A free-turning gripper jaw, cut from 2 mm plastic sheet with a 5 mm bore, has to be carried with its underside 13.5 mm above a 2 mm plastic plate that has a 3.3 mm hole. An M3 × 25 screw comes down from above through a 9 mm washer and ends in a lock nut under the plate; the jaw must turn with about 0.1 mm of end play, which pupils set with a screwdriver and which must not change in use. Gear teeth on the jaw push it sideways with up to 25 N when a finger is blocked, and 3,000 of these supports are needed a year.

The support is a small round column with a thread, so it is turned from aluminium 6061-T6 and black anodised.

The body is 7 mm across and 13.5 mm long, and the jaw rests on its upper end. A 4.8 mm journal goes on from there into the jaw's 5 mm bore. It is 1.7 mm long, shorter than the 2 mm sheet, so the washer meets the jaw and not the journal.

The top 6 mm is threaded M3 and the rest is bored to 3.2 mm. The screw is turned down until the jaw just moves freely. The lock nut then pulls the screw against this thread and jams it, and clamps the column to the plate without squeezing the jaw.

With 25 N at the jaw's mid-height, 14.5 mm up, the bending moment is 363 N mm. On the 7 / 3.2 mm tube (32 mm³) that is 11 MPa, small for this alloy.

The model, in FreeCAD:

```python
"""Jaw spacer. The idle jaw lies on its shoulder and turns on its journal; the M3 thread is in the upper end."""

import FreeCAD as App
import Part
from FreeCAD import Vector

T = 2
EAR_T = 2.5
HORN_TOP = 18
PLATE_TOP = 7.5
CLAW_EAR_Z = PLATE_TOP - T - EAR_T
JAW_Z = CLAW_EAR_Z + HORN_TOP
JAW_BORE = 5
SPACER_D, SPACER_BORE, SPACER_CHAMFER = 7, 3.2, 0.3
SPACER_L = JAW_Z - PLATE_TOP
JOURNAL_D, JOURNAL_L, SPACER_THREAD = JAW_BORE - 0.2, T - 0.3, 6

body = Part.makeCylinder(SPACER_D / 2, SPACER_L)
body = body.makeChamfer(SPACER_CHAMFER, [e for e in body.Edges if isinstance(e.Curve, Part.Circle)])

journal = Part.makeCylinder(JOURNAL_D / 2, JOURNAL_L, Vector(0, 0, SPACER_L))
top = [e for e in journal.Edges if e.BoundBox.ZMin > SPACER_L + JOURNAL_L / 2]
journal = journal.makeChamfer(SPACER_CHAMFER, top)

p = body.fuse(journal).removeSplitter()
p = p.cut(Part.makeCylinder(1.5, SPACER_L + JOURNAL_L + 2, Vector(0, 0, -1)))
p = p.cut(Part.makeCylinder(SPACER_BORE / 2, SPACER_L + JOURNAL_L - SPACER_THREAD))

result = p.removeSplitter()
Part.show(result)
```
